- Carries a plastic waste tank under a polishing rig and shows up a leak before it reaches the floor.
- Tank: 470 mm long, 260 deep, 90 high, about 9 kg when full. It is lifted out by hand.
- Support: two steel frame tubes, 60 mm wide, run front to back under it, centred 25 mm and 475 mm from the tank's left end.
- A stick-on leak sensor, 36 x 20 x 10 mm, must lie on the floor of the tray behind the tank. It stops the pumps.
- Separate flat plates, made to suit, close the left and right ends.
- Contents: water with ceria slurry.
- Quantity: one a year.

This tray doesn't have to hold the tank's contents, only enough for the sensor to notice. I therefore keep it tight: 480 mm long, which gives the tank 5 mm at each end, and 315 mm wide. About 48 mm of that width is left behind the tank as a gutter for the 20 mm wide sensor.

It is a plain channel in 1.52 mm DC01 sheet, laser-cut, with a 15 mm lip bent up at front and back. The free floor round the tank holds roughly 0.37 L up to the lips. They also stiffen the sheet over the 390 mm between the tubes, and are low enough to lift the tank over.

Leaving the ends open makes two simple bends with no corners to fold. The end plates are seam-welded on, the tray is welded to the steel tubes, and all of it is coated together.

The part in build123d (millimetres):

```python
"""Tank tray. A channel; a plate is seam-welded over each end.
Its origin is the middle of its underside, with x to the right and y to the back; the tank's left end lies at x = -235."""

from build123d import *

SHEET = 1.52
TANK = (470, 260, 90)
TANK_PLAY = 5
TANK_LIP = 15
TANK_GUTTER = 45
TANK_TRAY = (TANK[0] + 2 * TANK_PLAY, TANK[1] + 2 * TANK_PLAY + TANK_GUTTER)


def folded(w, length, t, left, right, plane=Plane.XZ):
    """A sheet on z = 0, w wide outside, with a flange bent up at each side that has a height; inner radius t."""
    with BuildSketch(plane) as sketch:
        for side, height in ((-1, left), (1, right)):
            with Locations((side * w / 4, t / 2)):
                Rectangle(w / 2, t)
            if height:
                with Locations((side * (w - t) / 2, height / 2)):
                    Rectangle(t, height)
        for side, height in ((-1, left), (1, right)):
            for inset, radius in ((0, 2 * t), (t, t)) if height else ():
                fillet(sketch.vertices().sort_by_distance((side * (w / 2 - inset), inset, 0))[0], radius)
    extrude(sketch.sketch, length / 2, both=True)


with BuildPart() as p:
    folded(TANK_TRAY[1], TANK_TRAY[0], SHEET, TANK_LIP, TANK_LIP, Plane.YZ)

result = p.part
```
